- Anchors the elastic band that straightens the knuckle of a toy finger.
- Datum: knuckle axis; x toward the fingertip, z toward the back of the hand.
- It stands on a flat bone, 2 mm thick (z = −1 to 1), which has a mortise 8.2 × 2.2 mm from x = −31 to −23.
- Above is the underside of a fixed plate, at z = 7.5.
- Below the bone a moving film passes at z = −5.6.
- The finger's side cheeks are 9.5 mm apart.
- The band has a 1.5 mm square section, straddles the piece, and must be held at (−20, 4.3). It pulls forward with 2.5 N when the finger is straight and 4 N when it is curled, and must not jump off.
- A child fits the band by hand, before the finger goes under the plate.
- 20,000 a year.

The band pulls forward 3.3 mm above the bone, so it tries to tip the piece: 4 × 3.3 = 13 N mm. I let the space resist that. The piece is 6.5 mm high and fills the gap between the bone and the plate above, so it has nowhere to tip. The straightening band goes on before the plate is there, so the lock beneath the bone must go on first and hold the piece alone until then. A child can curl the loose finger too, so the lock has to bear the full 13 N mm: over the 13.6 mm from the piece's front edge to the tab's rear notch, that is 1 N.

It is laser-cut from 2 mm plywood, which fits the mortise. A tab 8 mm wide goes down through the bone. Notches 1.5 mm high beneath it take a small band as a lock, and its end at z = −3.9 stays 1.7 mm clear of the film.

The top has a notch from x = −25, with its floor at z = 3.2. The straightening band lies against the notch's front face at x = −20. A lip overhangs the band by 1.5 mm, so it can't climb out, and the 3.5 mm opening behind the lip still lets it be pushed in.

CAD program (CadQuery, mm):

```python
"""Finger base spine, drawn flat: y here is the brief's z, and z here is the thickness of the sheet."""

from math import sqrt
import cadquery as cq

MDF = 3  # up to 0.2 over or under
PLY = 2
NECK = 1.2  # depth of the notch in which a band lies
GROOVE = 1.5
TAB_HEAD = 1.4
TAB_R = 1.2
PEG_Z = -10.5
BASE_TOP = -MDF - PEG_Z
BASE_REAR = -32.5
BASE_MORTISE = (-31, -23)
RETURN_HOOK = (-2.9, 6.2)
RETURN_LONG = 17.2
RETURN_POST_Z = 4.3
CATCH = [(-1.5, 5.6), (0, 5.3), (0, 3.2)]
CATCH_LONG = 3.2
SPINE_BACK = [(-25, 3.2), (-25, BASE_TOP), (BASE_REAR + 1, BASE_TOP), (BASE_REAR + 1, PLY / 2)]


def tab(width, through):
    """A tab that points to +y, passes through a sheet, and is notched beyond it for a band."""
    x, neck = width / 2, width / 2 - NECK
    side = [(x, -1), (x, through), (neck, through), (neck, through + GROOVE),
            (x, through + GROOVE), (x, through + GROOVE + TAB_HEAD)]
    other = [(-px, py) for px, py in reversed(side)]
    return cq.Workplane("XY").polyline(side + other).close().extrude(PLY).edges("|Z and >Y").fillet(TAB_R)


def tenon(mortise):
    """Passes through the bone, and is banded beneath it"""
    return (
        tab(mortise[1] - mortise[0], PLY)
        .rotate((0, 0, 0), (0, 0, 1), 180)
        .translate((sum(mortise) / 2, PLY / 2, 0))
    )


def return_post():
    """Where the band of a segment's joint holds on, seen from that joint's peg."""
    x, z = RETURN_HOOK
    return (x - sqrt(RETURN_LONG ** 2 - (z - RETURN_POST_Z) ** 2), RETURN_POST_Z)


def spine_catch(top=BASE_TOP):
    post_x = return_post()[0]
    points = [(CATCH_LONG, PLY / 2), (CATCH_LONG, top), (CATCH[0][0], top), *CATCH]
    return [(post_x + x, y) for x, y in points]


spine = (
    cq.Workplane("XY")
    .polyline([*spine_catch(), *SPINE_BACK])
    .close()
    .extrude(PLY)
    .edges("|Z and >X and >Y")
    .fillet(1)
    .union(tenon(BASE_MORTISE))
)

result = spine
```
